Twelve magnet segments ring the inside of a steel pipe. A sliding star with one roller per segment pulls them off the wall. Design the piece on each segment that the roller acts on. Origin: middle of the segment bar's flat underside; x along the pipe, y outward.

- Roller: 10 mm across, 6 mm wide. With the segment folded it is at (−51, −7); at full spread, at (9.5, −29). The path between is a straight 20° slope.
- With the star backed off, the segment must be free to follow the wall.
- The piece also stops the star at both ends of its travel.
- Bar: two M4 screws come through it at x = 20 and 32.
- Room: x within ±61; the star's finger passes 4.5 mm from the mid-plane.
- Load: the star pushes with up to 3,000 N, shared by twelve.
- 60 a year, unlubricated.

The roller may only pull, never hold the segment down, so the piece is a hook: a 20° rail below the roller and open space up to the bar. Backed off, the roller floats in that window. The window's ends meet it at the two limits and act as stops.

Each roller pushes with 250 N along the pipe, or 250/sin 20° = 730 N square to the rail. Folded, it acts 64 mm from the rail's root. The rail is 8 mm thick and 8.9 mm deep, so the root sees 730 × 64/106 = 440 MPa. Even 7075 aluminium, which yields near 500 MPa, would have little in hand; I use quenched and tempered 42CrMo4, with the window's flanks hardened for the roller.

The pull also pries at the screws. A heel runs on to x = 52, 20 mm past the outer screw, which keeps the worse one to about 1.6 kN.

At 8 mm the plate passes the star's finger by 0.5 mm. It is milled in two set-ups.

CAD program (FreeCAD, mm):

```python
"""Cam plate. A hook by which the roller draws its segment off the wall; backed off, it leaves the segment free; the window's ends are the ring's stops"""

import FreeCAD as App
import Part
from FreeCAD import Vector
from math import cos, radians, tan

RING_D = 284
RING_LIMITS = (276, 320)
CAM_ROLLER, CAM_ROLLER_R, CAM_ROLLER_AT, CAM_ANGLE = (10, 6), 86, -40, 20
CAM_T, CAM_RAIL, CAM_END, CAM_SCREWS, CAM_HEEL = 8, 9.5, 4, (20, 32), (52, 6)
SHOE_TOP = 45
SEGMENT_R = RING_D / 2 - SHOE_TOP
PITCHES = {2: 0.4, 3: 0.5, 4: 0.7, 5: 0.8, 6: 1}


def cam_roller_at(across):
    """Place of the ring's cam rollers in a segment when the ring measures this much across."""
    out = (across - RING_D) / 2
    return CAM_ROLLER_AT + out / tan(radians(CAM_ANGLE)), CAM_ROLLER_R - SEGMENT_R - out


Y = Vector(0, 1, 0)


def polygon(*points):
    """Face in the plate's underside."""
    corners = [Vector(x, y, -CAM_T / 2) for x, y in points]
    return Part.Face(Part.makePolygon(corners + corners[:1]))


def tapped(shape, places, d, depth):
    """Blind threads, drilled three pitches deeper."""
    core, floor = (d - PITCHES[d]) / 2, depth + 3 * PITCHES[d]
    for place in places:
        shape = shape.cut(Part.makeCylinder(d / 2, depth, place, -Y))
        shape = shape.cut(Part.makeCylinder(core, floor, place, -Y))
        shape = shape.cut(Part.makeCone(core, 0, 0.6 * core, place - Y * floor, -Y))
    return shape


shut, spread = (cam_roller_at(across) for across in RING_LIMITS)
r = CAM_ROLLER[0] / 2 + 0.01
tip, rail = shut[0] - r - CAM_END, r / cos(radians(CAM_ANGLE)) + CAM_RAIL

window = polygon(shut, spread, (spread[0], 0), (shut[0], 0)).makeOffset2D(r)
outline = polygon((tip, 0), (tip, shut[1] - rail + 3), (spread[0], spread[1] - rail), (CAM_SCREWS[0] + CAM_END, spread[1] - rail), (CAM_HEEL[0], -CAM_HEEL[1]), (CAM_HEEL[0], 0))

cam = outline.extrude(Vector(0, 0, CAM_T))
cam = cam.makeFillet(4, [e for e in cam.Edges if e.BoundBox.ZLength > CAM_T / 2 and e.CenterOfMass.y < -1])
cam = cam.cut(window.extrude(Vector(0, 0, CAM_T)))
cam = tapped(cam, [Vector(x, 0, 0) for x in CAM_SCREWS], 4, 11.5)

result = cam.removeSplitter()
Part.show(result)
```
